- The digging end of one tine of a five-tine grab. It scrapes concrete and bites into chips and waste.
- Coordinates: hinge axis at 0,0; X outward, Y up; the grab's centreline is at X −370.
- It continues an 8 mm shell whose outer face ends at (739, −2009), facing 54° below level.
- The arm stands on the outer face: first an arc of R850, then from (551, −2112) a flat that falls 21.5° toward the centreline. The arm's nose ends 935 mm along that flat.
- Like plates at 72° close against it.
- Load: 44 kN, level, at the point.
- Wet grit, outdoors. 100 a year.

Scraping on concrete decides the material: 15 mm wear steel of 450 HB. It is laser cut and rolled gently, R835 inside, before the 958 mm flat.

The flat runs 23 mm past the arm's nose, so the plate's edge leads as the tine closes. The part of 44 kN across the plate is 16.1 kN. On 23 mm that is 0.37 kNm, and with about 62 mm of width it makes about 160 MPa.

The sides follow the planes between tines. The plate is about 1,595 mm wide at the shell and about 31 mm at the point, which stays blunt and keeps clear of the other four.

The outer faces are flush where the arm's edges cross the joint, so the 7 mm difference in thickness lies inside the bowl. The 45° weld bevel is ground on that side, with a 1 mm root face, and the weld runs out the step. The plate is preheated for welding.

The part in FreeCAD (millimetres):

```python
"""Tip plate. Its bevel is inside the bowl, where the weld runs out the step to the shell."""

import math
import FreeCAD as App
import Part
from FreeCAD import Vector

TINES = 5
PITCH = 360 / TINES
HINGE_R = 370
ROOT_FACE = 1  # what a bevel leaves of an edge in a butt weld
SINGLE_BEVEL = 45
BELLY = 1232  # widest place of the bowl, under the hinge
SHELL_REACH = 1505
SHELL_R = 960
SHELL_GAP = 2
TIP_SEAM, TIP_R, TIP_T, TIP_SLOPE, TIP_L = 54, 850, 15, 21.5, 958


def way(angle):
    return Vector(math.cos(math.radians(angle)), math.sin(math.radians(angle)), 0)


def tan(angle):
    return math.tan(math.radians(angle))


def arc(centre, radius, start, end):
    return Part.Arc(*[centre + way(a) * radius for a in (start, (start + end) / 2, end)]).toShape()


SHELL_C = Vector(SHELL_REACH - HINGE_R - SHELL_R, -BELLY, 0)
TIP_C = SHELL_C + way(-TIP_SEAM) * (SHELL_R - TIP_R)
TIP = TIP_SLOPE - 90
WIDE = 2400


def ground(blank, angle, point, into, up):
    """A plate with the bevel for a butt weld on the edge through this point."""
    rise, run = 2 * TIP_T, 2 * TIP_T / tan(angle)
    corners = [(-run, -rise), (run, rise), (-run, rise), (-run, -rise)]
    low = Vector(0, 0, -WIDE)
    outline = Part.makePolygon([point + into * x + up * y + low for x, y in corners])
    return blank.cut(Part.Face(outline).extrude(Vector(0, 0, 2 * WIDE)))


def sector(x):
    """Half the width of a tine's fifth of the bowl at x, less the gap to its neighbours."""
    return (x + HINGE_R) * tan(PITCH / 2) - SHELL_GAP


def tip_bend():
    """The bent end of the plate, its edges square to the sheet as the laser leaves them."""
    inner = TIP_R - TIP_T
    profile = Part.Wire([
        arc(TIP_C, inner, -TIP_SEAM, TIP),
        Part.LineSegment(TIP_C + way(TIP) * inner, TIP_C + way(TIP) * TIP_R).toShape(),
        arc(TIP_C, TIP_R, TIP, -TIP_SEAM),
        Part.LineSegment(TIP_C + way(-TIP_SEAM) * TIP_R, TIP_C + way(-TIP_SEAM) * inner).toShape(),
    ])
    bend = Part.Face(profile)
    bend.translate(Vector(0, 0, -WIDE / 2))
    bend = bend.extrude(Vector(0, 0, WIDE))

    # the side follows the hollow face's outline, straight through the sheet
    steps = 20
    stations = range(-2, steps + 3)
    rails = []
    for radius in (inner - 5, TIP_R + 5):
        points = []
        for i in stations:
            out = way(-TIP_SEAM + (TIP + TIP_SEAM) * i / steps)
            height = sector((TIP_C + out * inner).x)
            points.append(TIP_C + out * radius + Vector(0, 0, height))
        rail = Part.BSplineCurve()
        rail.interpolate(Points=points, Parameters=[float(i) for i in stations])
        rails.append(rail.toShape())
    waste = Part.makeRuledSurface(*rails).extrude(Vector(0, 0, WIDE))
    return bend.cut(waste).cut(waste.mirror(Vector(0, 0, 0), Vector(0, 0, 1)))


def tip_blank():
    start = TIP_C + way(TIP) * (TIP_R - TIP_T)
    end = start + way(TIP - 90) * TIP_L
    a, b = Vector(0, 0, sector(start.x)), Vector(0, 0, sector(end.x))
    outline = Part.makePolygon([start - a, start + a, end + b, end - b, start - a])
    flat = Part.Face(outline).extrude(way(TIP) * TIP_T)
    return tip_bend().fuse(flat).removeSplitter()


result = ground(
    tip_blank(),
    SINGLE_BEVEL,
    TIP_C + way(-TIP_SEAM) * (TIP_R - ROOT_FACE),
    way(-TIP_SEAM - 90),
    way(180 - TIP_SEAM),
)
Part.show(result)
```
